Something soft and foot-shaped must go over the leaf springs of a left prosthetic foot, so that it fills a size 43 shoe, about 285 mm inside.

Datum is the floor under the ankle. The springs are 36 mm wide. Their tip is 162 mm ahead, their heel end 56 mm behind, and both rest on your part 6 mm above the floor; 18 mm ahead, the springs' belly hangs 0.6 mm lower. They get taller toward the ankle: their top is 9 mm above the floor at the tip, 18 mm at 140 mm ahead, and up to 84 mm between 23 mm ahead and 52 mm behind. There the leg's adapter comes in from above, 40 mm wide, from 28 mm ahead to 28 mm behind, and down to 77 mm above the floor. The springs are already bolted together, so they can enter only from the heel. A separate cap, not yours, closes the heel from 46 mm behind the datum and the top from 89.5 mm up.

Fitters want to see the springs from the outer side. The sole passes on 1 kN at every step. We can afford one mould for this part, and need 150 a year.

A soft, closed shape with toes, needed 150 times a year, justifies the single mould. The shell is foamed in polyurethane.

It is about 270 mm long, so it goes into the shoe's 285 with room for the cap. The mould parts where the foot is widest.

A slide forms the room for the springs and pulls out through the open heel, the same way the springs go in. The room is 0.2 mm wider than the springs on each side at the tip and widens by 0.6° per side, to about 41 mm across at the heel seam. That taper lets the slide release. Its roof rises from the toes to the ankle, following the springs.

A second slide forms the window in the outer side, through which the springs can be seen.

The sole is 6 mm thick under the springs and runs on under the heel, where the cap stands on it. Its top is flat, so the springs' belly presses 0.6 mm into it, a tenth of its thickness, and the soft foam gives way. The top is open for the adapter.

The part in FreeCAD (millimetres):

```python
"""Foot shell."""

import math
import FreeCAD as App
import Part
from FreeCAD import Vector

X, Y, Z = Vector(1, 0, 0), Vector(0, 1, 0), Vector(0, 0, 1)


def sin(angle):
    return math.sin(math.radians(angle))


def cos(angle):
    return math.cos(math.radians(angle))


def tan(angle):
    return math.tan(math.radians(angle))


def mirrored(half):
    """A whole outline from its half on the positive side."""
    return [*half, *((-a, *rest) for a, *rest in reversed(half))]


PRINT_GAP = 0.2
SPRING_HALF = 18
INSOLE = 6
KEEL_TIP = -162
FOOT_ROWS = [(-4, -168, 55, 43, 22, 3.2, 1, 0.35), (4, -184, 67, 51, 31, 3.3, 1, 0.35), (12, -190, 72, 54, 36, 3.3, 0, 0.35),
             (20, -182, 72, 53, 37, 3.1, -1, 0.35), (28, -159, 71, 49, 36, 2.9, -4, 0.3),
             (37, -131, 69, 44, 35, 2.7, -6, 0.2), (49, -99, 67, 39, 33, 2.6, -5, 0.1), (62, -73, 65, 35, 32, 2.6, -3, 0),
             (77, -55, 64, 33, 31, 2.7, -1, 0), (90, -47, 64, 32, 31, 2.8, 0, 0),
             (100, -45, 64, 31, 30, 2.8, 0, 0)]
SHELL_TOP = 89.5
SHELL_DRAFT = 0.6
HEEL_SEAM = 46
MOULD_BACK = 90
ANKLE_OPENING, ANKLE_FLOOR = (-40, 58, 25.5, 25.5, 2.8), 72
KEEL_ROOM = [(KEEL_TIP - PRINT_GAP, INSOLE), (MOULD_BACK, INSOLE), (MOULD_BACK, ANKLE_FLOOR), (-34, ANKLE_FLOOR), (-62, 44, 60), (-144, 18.5, 10),
             (-152, 10.6), (KEEL_TIP - PRINT_GAP, INSOLE + 3.2)]
TOES = [(-28, -201, 12.5, 62, 5, -2), (-7.5, -201, 9.5, 60, 11, 0), (6.5, -197, 9.2, 58, 12, 0), (19.5, -190, 9, 54, 11, 0),
        (32.5, -180, 8.4, 48, 8, -2)]
FOOT_WINDOW = [(-102, 9, 4), (-110, 25, 14), (-38, 61, 50), (MOULD_BACK, 62), (MOULD_BACK, 14.5)]


def segments(points):
    """An outline as pieces (start, end, middle), where middle is None on a straight one."""
    flat, ends = [Vector(p[0], p[1], 0) for p in points], []
    for k, (point, here) in enumerate(zip(points, flat)):
        if len(point) > 2 and point[2]:
            u = (flat[k - 1] - here).normalize()
            v = (flat[(k + 1) % len(flat)] - here).normalize()
            half = math.degrees(math.acos(u.dot(v))) / 2
            ends += [(here + u * (point[2] / tan(half)), None),
                     (here + v * (point[2] / tan(half)), here + (u + v).normalize() * (point[2] * (1 / sin(half) - 1)))]
        else:
            ends.append((here, None))
    return [(ends[k - 1][0], end, middle) for k, (end, middle) in enumerate(ends) if (end - ends[k - 1][0]).Length > 1e-6]


def outline(points, x_dir=X, y_dir=Y):
    """A face through the origin, drawn along the two given directions."""
    def place(p):
        return x_dir * p.x + y_dir * p.y

    edges = []
    for a, b, m in segments(points):
        if m is not None:
            edges.append(Part.Arc(place(a), place(m), place(b)).toShape())
        else:
            edges.append(Part.LineSegment(place(a), place(b)).toShape())
    return Part.Face(Part.Wire(edges))


def eased(rows, count):
    """Rows at even steps, on curves that pass through the given ones and never overshoot them."""
    steps = [math.hypot(b[0] - a[0], max(abs(v - u) for u, v in zip(a[1:], b[1:]))) for a, b in zip(rows, rows[1:])]
    rates = [[(v - u) / h for u, v in zip(a, b)] for a, b, h in zip(rows, rows[1:], steps)]
    slopes = [rates[0], *([2 * p * q / (p + q) if p * q > 0 else 0 for p, q in zip(a, b)] for a, b in zip(rates, rates[1:])), rates[-1]]
    out = []
    for i in range(count):
        s, k = i * sum(steps) / (count - 1), 0
        while k < len(steps) - 1 and s > steps[k]:
            s, k = s - steps[k], k + 1
        t, h = s / steps[k], steps[k]
        out.append([(1 + 2 * t) * (1 - t) ** 2 * a + t * (1 - t) ** 2 * h * p + t * t * (3 - 2 * t) * b + t * t * (t - 1) * h * q
                    for a, b, p, q in zip(rows[k], rows[k + 1], slopes[k], slopes[k + 1])])
    return out


def oval(z, front, back, wide_front, wide_back, full, shift=0, rake=0, count=16):
    """A level section: an oval of that fullness (2 is an ellipse), whose front may be wider, shifted and slanted."""
    points = []
    for k in range(count):
        u, v = (math.copysign(abs(t) ** (2 / full), t) for t in (round(sin(360 * k / count), 9), round(cos(360 * k / count), 9)))
        fore = (1 - v) / 2
        x = u * (wide_back + (wide_front - wide_back) * fore)
        points.append(Vector(x + shift * fore**3, back + (front - back) * fore + rake * x * fore**3, z))
    curve = Part.BSplineCurve()
    curve.interpolate(Points=points, PeriodicFlag=True, Parameters=[float(k) for k in range(count + 1)])
    return Part.Wire(curve.toShape())


def last():
    """The foot's outer form without its toes."""
    form = Part.makeLoft([oval(*row) for row in eased(FOOT_ROWS, 28)], True, False, False, 8)
    return form.common(Part.makeBox(200, 400, SHELL_TOP, Vector(-100, -250, 0)))


def foot_form():
    toes = []
    for x, y, r, length, rise, turn in TOES:
        profile = outline([(0, 0), (r, 0, r * 0.9), (r, length * 0.55, 40), (r * 0.4, length), (0, length)], -Z, Y)
        toe = profile.revolve(Vector(0, 0, 0), Y, 360)
        toe.Placement = App.Placement(Vector(x, y, r + 0.3), App.Rotation(Z, turn) * App.Rotation(X, rise))
        toes.append(toe)
    return last().fuse(toes).removeSplitter()


def keel_plan():
    """The room for the springs, seen from above; it widens toward the heel, where the cap takes over."""
    sides = [(SPRING_HALF + PRINT_GAP + (y - KEEL_TIP) * tan(SHELL_DRAFT), y) for y in (KEEL_TIP - 5, HEEL_SEAM)]
    return mirrored([*sides, (45, HEEL_SEAM), (46, MOULD_BACK + 5)])


def keel_room():
    side = outline(KEEL_ROOM, Y, Z).translated(X * -50).extrude(X * 100)
    return side.common(outline(keel_plan()).extrude(Z * SHELL_TOP))


def ankle_room():
    front, back, wide, _, full = ANKLE_OPENING
    return Part.makeLoft([oval(z, front + inset, back - inset, wide - inset, wide - inset, full)
                          for z, inset in ((ANKLE_FLOOR, 1), (SHELL_TOP + 10, -0.5))], True)


def heel_room():
    room = outline(keel_plan()).translated(Z * ANKLE_FLOOR).extrude(Z * (SHELL_TOP + 10 - ANKLE_FLOOR))
    return room.common(Part.makeBox(100, MOULD_BACK + 22, 120, Vector(-50, -22, 0)))


def window_room():
    return outline(FOOT_WINDOW, Y, Z).translated(X * 15).extrude(X * 55)


shell = foot_form().cut([keel_room(), ankle_room(), heel_room(), window_room()])

result = shell.removeSplitter()
Part.show(result)
```
